We need the upright for the four corners of a benchtop machine's welded frame, 800 a year.

Heights are from the post's lower end. Rails 25 mm wide and 35 mm high meet two adjacent faces at 0 to 35 mm and 460 to 495 mm. At the rear one more arrives at 165 to 200 mm. All must lie flush with the post's outer faces. A 2 mm cap closes the top, level with the upper rails.

A plate under the post holds an M12 levelling foot. Its stem rises 24 mm inside the post's outline, with its axis 14 mm from both outer faces. Flat cover panels end 20.5 mm from the frame's outer corner and must bear on a flat there.

The loaded machine weighs up to 93 kg. On an uneven bench two diagonal feet carry it: 93 × 9.81 / 2 = 456 N per post. It stands in a dry laboratory at about 20 °C.

The post has to join rails from two directions, back the panel edges and leave room for a foot's stem. Square steel tube does all three, and only needs sawing to length before it is welded and coated with the frame.

The section is 25 × 25 mm, as wide as the rails, so the outer faces come out flush. It reaches 4.5 mm under each panel edge. The tube's corner radius takes 2.5 mm of that and leaves 2 mm of flat to bear on.

The wall is 2 mm. The stem's far side lies 14 + 6 = 20 mm from the outer face and the inside of the far wall at 23 mm, so it clears by 3 mm. Strength doesn't decide the wall: 456 N on about 179 mm² is 2.5 MPa.

The length is 493 mm, which with the 2 mm cap brings the top level with the rails at 495 mm.

The part in FreeCAD (millimetres):

```python
"""Corner post."""

import FreeCAD as App
import Part
from FreeCAD import Vector

HEIGHT = 495
POST = 25
TUBE_WALL = 2
TUBE_R = 2.5
POST_CAP_T = 2


def slab(w, h, start, end, r):
    box = Part.makeBox(w, h, end - start, Vector(-w / 2, -h / 2, start))
    corners = [e for e in box.Edges if abs(e.tangentAt(e.FirstParameter).z) > 0.99]
    return box.makeFillet(r, corners)


def box_tube(w, h, start, end):
    outer = slab(w, h, start, end, TUBE_R)
    inner = slab(w - 2 * TUBE_WALL, h - 2 * TUBE_WALL, start, end, TUBE_R - TUBE_WALL)
    return outer.cut(inner)


result = box_tube(POST, POST, 0, HEIGHT - POST_CAP_T)
Part.show(result)
```
